We need the piece that joins a drone's motor to the end of its arm. Six go on each aircraft, 600 a year, and the same piece must work with the motor standing or hanging.

Datum: the motor's axis and the arm's axis, which cross at right angles. The arm is a 25 mm aluminium tube with a 0.6 mm wall. It ends 45 mm inboard of the motor's axis and has a 3.1 mm hole through top and bottom at 52 mm. The motor's face lies 11 mm from the arm's axis, with a 19 mm pilot, 1 mm high, and four M3 threads on a 25 mm circle.

A speed controller, 57 x 24 x 12 mm, and beside it a plug, 30 x 12 x 11.5 mm, are strapped on the side away from the motor with 2.5 mm cable ties. The controller's leads come out of the tube. Thrust reaches 46 N and motor torque 1.27 N m. The motor must never tilt round the tube, and must come off for service.

Thrust acts about 64 mm from the middle of the tube's seat, so the joint sees 2.9 N m. A thin tube wants that spread out: I give it a 40 mm collar, bored 25.05 mm, with a 2 mm slit and two M3 pinch screws. A window between the screws divides the slit side of the collar into two bands and saves weight.

Friction alone could let the motor tilt, so a tapped M3 hole opposite the slit takes a screw into the tube's own hole. A shoulder in the bore stops the tube 45 mm from the motor's axis, and a 21 mm passage lets the leads out.

The motor sits on a platform pocketed from behind. That leaves a 3 mm floor inside a deep rim, stiff for its weight, and room for the motor screws' heads. Cross holes of 3.2 mm take the cable ties.

I mill it from 6061; 600 a year of this shape does not call for a casting tool.

The model, in CadQuery:

```python
"""Motor mount."""

import cadquery as cq

M3_CLEAR = 3.4
LEAD_IN = 0.5
COLLAR_D, COLLAR_BORE, COLLAR_START, COLLAR_END, TUBE_END, WIRE_BORE = 30, 25.05, -82, -42, -45, 21
COLLAR_TANGENT, COLLAR_SHOULDER = (12, 9), (9, 13)
LUG_W, LUG_TOP, PINCH_Z, PINCH_X, SLIT_W = 14, 20.5, 17, (-77, -50), 2
WINDOW_X, WINDOW_SIZE, WINDOW_R, SIGHT_D, SIDE_SIGHT_Z = -63.5, (16, 21), 2.5, 8, -2
KEY_X = -52  # a screw through collar and tube keeps the motor upright
PLATFORM = [(COLLAR_END, 15), (-20, 24), (19, 24), (28, 14)]
PLATFORM_UNDER, PLATFORM_TOP, PLATFORM_T, PLATFORM_R = 1, 11, 3, 4
SCALLOP_R, SCALLOP_DEPTH = 20, 3
SCALLOP_X = PLATFORM[-1][0] - SCALLOP_DEPTH + SCALLOP_R
POCKETS, POCKET_R = {0: (40, 42), -30: (14, 24)}, 3.5  # x and size
ESC_TIE_X, ESC_TIE_Z, ESC_TIE_HOLE = 14, 4.2, 3.2
MOTOR_D = 55.6
MOTOR_PCD = 25
PILOT_D = 19


def rounded_block(x, z, size, radius, height):
    """A block standing on z, centred on (x, 0), with rounded upright edges."""
    return cq.Workplane("XY", origin=(x, 0, z)).rect(*size).extrude(height).edges("|Z").fillet(radius)


(ty, tz), (sy, sz), lug = COLLAR_TANGENT, COLLAR_SHOULDER, LUG_W / 2
collar = (
    cq.Workplane("YZ", origin=(COLLAR_START, 0, 0))
    .polyline([(ty, tz), (sy, sz), (lug, sz), (lug, LUG_TOP), (-lug, LUG_TOP), (-lug, sz), (-sy, sz), (-ty, tz)])
    .threePointArc((0, -COLLAR_D / 2), (ty, tz))
    .close()
    .extrude(COLLAR_END - COLLAR_START)
)

platform = (
    cq.Workplane("XY", origin=(0, 0, PLATFORM_UNDER))
    .polyline([(x, -y) for x, y in PLATFORM] + PLATFORM[::-1])
    .close()
    .extrude(PLATFORM_TOP - PLATFORM_UNDER)
    .edges("|Z and (not <X)")
    .fillet(PLATFORM_R)
)
scallop = cq.Workplane("XY").center(SCALLOP_X, 0).circle(SCALLOP_R).extrude(PLATFORM_TOP + 1)
mount = collar.union(platform.cut(scallop))

for x, size in POCKETS.items():
    mount = mount.cut(rounded_block(x, PLATFORM_UNDER, size, POCKET_R, PLATFORM_TOP - PLATFORM_T - PLATFORM_UNDER))

# tube seat with its lead-in and stop, and the way out for the wires
r = COLLAR_BORE / 2
seat = (
    cq.Workplane("XY")
    .polyline([
        (COLLAR_START, 0),
        (COLLAR_START, r + LEAD_IN),
        (COLLAR_START + LEAD_IN, r),
        (TUBE_END, r),
        (TUBE_END, WIRE_BORE / 2),
        (COLLAR_END + 1, WIRE_BORE / 2),
        (COLLAR_END + 1, 0),
    ])
    .close()
    .revolve(360, (0, 0, 0), (1, 0, 0))
)
window = rounded_block(WINDOW_X, 0, WINDOW_SIZE, WINDOW_R, LUG_TOP)
slit = cq.Workplane("XY").center(COLLAR_START, 0).slot2D(2 * (TUBE_END - COLLAR_START), SLIT_W).extrude(LUG_TOP)
mount = mount.cut(seat).cut(window).cut(slit)

sight = cq.Workplane("XY").center(WINDOW_X, 0).circle(SIGHT_D / 2).extrude(-COLLAR_D)
side_sights = cq.Workplane("XZ").center(WINDOW_X, SIDE_SIGHT_Z).circle(SIGHT_D / 2).extrude(COLLAR_D, both=True)
key = cq.Workplane("XY").center(KEY_X, 0).circle(3 / 2).extrude(-COLLAR_D)
mount = mount.cut(sight).cut(side_sights).cut(key)

pinch = cq.Workplane("XZ").pushPoints([(x, PINCH_Z) for x in PINCH_X])
mount = mount.cut(pinch.circle(M3_CLEAR / 2).extrude(LUG_W)).cut(pinch.circle(3 / 2).extrude(-LUG_W))

esc_ties = (
    cq.Workplane("XZ")
    .pushPoints([(s * ESC_TIE_X, ESC_TIE_Z) for s in (1, -1)])
    .circle(ESC_TIE_HOLE / 2)
    .extrude(MOTOR_D / 2, both=True)
)
pilot = cq.Workplane("XY").circle(PILOT_D / 2).extrude(PLATFORM_TOP)
motor_screws = (
    cq.Workplane("XY").polarArray(MOTOR_PCD / 2, 45, 360, 4).circle(M3_CLEAR / 2).extrude(PLATFORM_TOP)
)

result = mount.cut(esc_ties).cut(pilot).cut(motor_screws)
```
